The removable wing of an unmanned aircraft is held at the rear by one hand-turned lock on each side of the fuselage pod. This part receives the left lock. Measure x left from the middle, y back from the nose and z up from the floor, in mm.

- Lock: vertical, at x 97, y 1198. Its 8 mm neck ends at z 535.5 and an M6 thread continues to z 524.5.
- The neck must also stop the wing sliding backwards.
- Wing underside: z 543.7 at y 1195, rising to 544.5 at y 1209. Behind y 1195 it rests on this part; ahead of that, stay clear.
- Pod: 2 mm plastic side wall, inner face near x 122; firewall face at y 1209.
- A fuel tank reaches x 104, y 1186 and z 520, and swells slightly.
- Load: 1,100 N up or down at the lock.
- The thread is used at every rigging. 120 a year.

The lock stands 25 mm inside a thin plastic wall, so 1,100 N brings 27 N·m into that wall. I spread it with a plate up to about 9 mm thick, bonded to the wall and butted on the firewall, with four M3 threads for screws through the wall.

A lug reaches in from the plate under the wing. It starts at y 1187, behind the tank, and its underside is at z 523.5. Ahead of it only the plate remains, with its inner face at x 113, 9 mm clear of the tank.

An 8.3 mm bore takes the lock's neck as a shear pin. Below it the lug is tapped M10 for a steel insert, because an M6 thread in aluminium would wear with rigging. The top follows the wing behind y 1195 and drops 1 mm ahead of it.

I mill it from 7075, which suits 120 a year. It stays bare, and I roughen and degrease the glued faces to give the glue a key.

The part in build123d (millimetres):

```python
"""Left rear hardpoint."""

import math
from functools import cache
from build123d import *

BOND = 0.1  # glue line
POD = (
    (0, 0, 397, 397, 397, 2, 2),
    (10, 27, 368, 424, 397, 2, 2.1),
    (30, 49, 344, 451, 399, 2, 2.2),
    (80, 79, 321, 489, 406, 2.1, 2.6),
    (150, 104, 312, 525, 416, 2.2, 3.1),
    (260, 123, 311, 563, 426, 2.3, 3.8),
    (400, 132, 316, 587, 436, 2.4, 4.6),
    (520, 133, 320, 589, 444, 2.5, 5.2),
    (640, 133, 325, 583, 452, 2.8, 5.7),
    (760, 133, 330, 578, 462, 3.2, 6),
    (900, 132, 336, 581, 474, 3.5, 6),
    (1050, 129, 342, 585, 478, 3.8, 6),
    (1240, 122, 351, 587, 478, 4, 6),
)
POD_STATIONS = (0.4, 3, 8, 16, 28, 45, 68, 100, 140, 190, 250, 320, 400, 490, 580, 670, 760, 855, 950, 1045, 1140, 1240)
POD_WALL = 2
TUCK = 0.11  # the sides draw in toward the belly
KEEL = 0.012  # flat crowns fall away from the parting by this much for each step of fullness, as draft
REAR_POINT_SCREWS = tuple((y, z) for y in (1180, 1199) for z in (500, 522))
POINT_THREAD, POINT_R = 15.5, 4.5  # the screw holes have come through so far from the outside of the wall; half the radius at the foot of the step in the top
REAR_POINT, POINT_LUG = (113, 1174, 494), (88, 1187)  # inner face, front end and bottom; inner and front face of the lug under the wing lock
FIREWALL = 1209
WING_Y, WING_Z = 865, 548
WING = Pos(0, WING_Y, WING_Z)
ROOT_CHORD = 400
THICK, CAMBER = 0.15, 0.04  # NACA 4415, straight underneath behind FLAT_FROM
FLAT_FROM = 0.45
HINGE_FROM_TE = 70
WING_LOCK = (97, 333)
LOCK_SEAT = 25
LOCK_NECK = 37.5
LOCK_THREAD = (10, 10)  # outer thread and length of the steel insert that the lock screws into
COWL = (
    (1217, 122, 351, 542, 478, 5, 6),
    (1300, 113, 357, 542, 470, 4.2, 4.8),
    (1400, 99, 366, 539, 463, 3.3, 3.6),
    (1460, 74, 390, 526, 463, 2.6, 2.7),
    (1492, 44, 424, 503, 463, 2.1, 2.1),
)


def block(x0, x1, y0, y1, z0, z1, mode=Mode.ADD):
    """A block between six faces."""
    add(Solid.make_box(x1 - x0, y1 - y0, z1 - z0, Plane((x0, y0, z0))), mode=mode)


def boss(seats, d, top, bottom, mode=Mode.ADD):
    """Round bosses, or holes, along the z of each seat."""
    add([Solid.make_cylinder(d / 2, top - bottom, Plane(s).offset(bottom)) for s in seats], mode=mode)


def seat(origin, way):
    """A place whose z points along way, and whose x points forward as far as it can."""
    way = Vector(way).normalized()
    ahead = Vector(0, -1, 0) if abs(way.Y) < 0.99 else Vector(1, 0, 0)
    return Plane(origin, x_dir=ahead - way * ahead.dot(way), z_dir=way).location


def blend(rows, at):
    """The values at a place between rows, on curves that never overshoot them."""
    k = max(i for i in range(len(rows) - 1) if i == 0 or rows[i][0] <= at)
    rates = [[(v - u) / (b[0] - a[0]) for u, v in zip(a[1:], b[1:])] for a, b in zip(rows, rows[1:])]
    slopes = [rates[0], *([2 * p * q / (p + q) if p * q > 0 else 0 for p, q in zip(a, b)] for a, b in zip(rates, rates[1:])), rates[-1]]
    h = rows[k + 1][0] - rows[k][0]
    t = (at - rows[k][0]) / h
    return [(1 + 2 * t) * (1 - t) ** 2 * a + t * (1 - t) ** 2 * h * p + t * t * (3 - 2 * t) * b + t * t * (t - 1) * h * q
            for a, b, p, q in zip(rows[k][1:], rows[k + 1][1:], slopes[k], slopes[k + 1])]


@cache
def row_at(rows, y):
    return blend([(math.sqrt(r[0]), *r[1:]) for r in rows], math.sqrt(y))


def hull_point(rows, y, angle, inset=0):
    """A point of a hull at an angle from its keel, inset square to the skin."""
    if inset:
        along = hull_point(rows, y + 0.05, angle) - hull_point(rows, y - 0.05, angle)
        around = hull_point(rows, y, angle + 0.001) - hull_point(rows, y, angle - 0.001)
        return hull_point(rows, y, angle) - along.cross(around).normalized() * inset
    half, bottom, top, mid, above, below = row_at(rows, y)
    u, v = math.sin(angle), -math.cos(angle)
    power, height, tuck = (above, top - mid, 0) if v > 0 else (below, mid - bottom, TUCK)
    r = (abs(u) ** power + abs(v) ** power) ** (-1 / power)
    keel = KEEL * (power - 2) * (2.5 if rows is COWL and v > 0 else 1)  # the cowl's top is low and wide
    return Vector(half * r * u * (1 - tuck * (r * v) ** 2), y, mid + height * r * v * (1 - keel * abs(r * u)))


@cache
def hull(rows, inset=0, past=0):
    """A smooth body through rows, or what lies inset under its skin; past carries it beyond open ends."""
    first, last = rows[0][0], rows[-1][0]
    stations = POD_STATIONS if rows is POD else sorted({first - past, *(first + (last - first) * k / 12 for k in range(13)), last + past})
    wires = []
    for y in stations:
        points = [hull_point(rows, y, k * math.pi / 20, inset) for k in range(40)]
        if y in (stations[0], stations[-1]):
            level = y + inset * (rows is POD and y == stations[0])
            points = [Vector(p.X, level, p.Z) for p in points]
        wires.append(Wire([Edge.make_spline(points, periodic=True, parameters=list(range(41)))]))
    return Solid.make_loft(wires)


def on_skin(solid, start, way):
    """The seat where a line from start leaves a body."""
    spot, normal = max(solid.find_intersection_points(Axis(start, way)), key=lambda hit: hit[0].dot(Vector(way)))
    return seat(spot, normal)


@cache
def on_pod(y, z, side=1):
    return on_skin(hull(POD), (0, y, z), (side, 0, 0))


def pod_seats(spots, sides=(1,)):
    return [on_pod(y, z, side) for side in sides for y, z in spots]


def aerofoil(s, thick, camber):
    """Height of the skin over the chord line at s * s of the chord: above for s > 0, below for s < 0."""
    x = s * s
    if camber and s < 0 and x > FLAT_FROM + 1e-9:
        start = aerofoil(-math.sqrt(FLAT_FROM), thick, camber)
        return start + (-0.0105 * thick - start) * (x - FLAT_FROM) / (1 - FLAT_FROM)
    half = 5 * thick * (0.2969 * abs(s) - 0.126 * x - 0.3516 * x**2 + 0.2843 * x**3 - 0.1015 * x**4)
    mean = camber * ((0.8 * x - x * x) / 0.16 if x < 0.4 else (0.2 + 0.8 * x - x * x) / 0.36)
    return mean + math.copysign(half, s)


LOCK_INSERT = WING * Pos(*WING_LOCK, LOCK_SEAT - LOCK_NECK - 2)


def rear_point_outline():
    """The wing's trailing edge bears on its top behind y 1195; ahead of that it stays clear of the skin."""
    def under(y, gap):
        return y, WING_Z + ROOT_CHORD * aerofoil(-math.sqrt((y - WING_Y) / ROOT_CHORD), THICK, CAMBER) - gap

    (_, front, bottom), rear, step = REAR_POINT, FIREWALL - BOND, WING_Y + HINGE_Y
    with BuildSketch(Plane.YZ, mode=Mode.PRIVATE) as s:
        Polygon((front, bottom), (rear, bottom), under(rear, 0), under(step, 0), under(step - 3, 1), under(front, 1), align=None)
        fillet(s.vertices().sort_by_distance((*under(step - 3, 1), 0))[0], 2 * POINT_R)
    return s.sketch.face()


@cache
def make_left_rear_hardpoint():
    """A plate on the wall, with a lug that takes the wing lock."""
    lug_under = LOCK_INSERT.position.Z - LOCK_THREAD[1]
    with BuildPart() as p:
        extrude(Pos(POINT_LUG[0], 0, 0) * rear_point_outline(), 50, dir=LEFT)
        add(hull(POD, POD_WALL + BOND), mode=Mode.INTERSECT)
        block(0, REAR_POINT[0], 1100, 1300, 400, lug_under, Mode.SUBTRACT)
        block(0, REAR_POINT[0], 1100, POINT_LUG[1], 400, 600, Mode.SUBTRACT)
        boss([LOCK_INSERT], LOCK_THREAD[0], 0, -LOCK_THREAD[1], Mode.SUBTRACT)  # M10
        boss([LOCK_INSERT], 8.3, 20, 0, Mode.SUBTRACT)  # the lock's neck keeps the wing from sliding aft
        boss(pod_seats(REAR_POINT_SCREWS), 3, 0, -POINT_THREAD, Mode.SUBTRACT)  # M3
    return p.part


HINGE_Y = ROOT_CHORD - HINGE_FROM_TE
LEFT = (1, 0, 0)

result = make_left_rear_hardpoint()
```
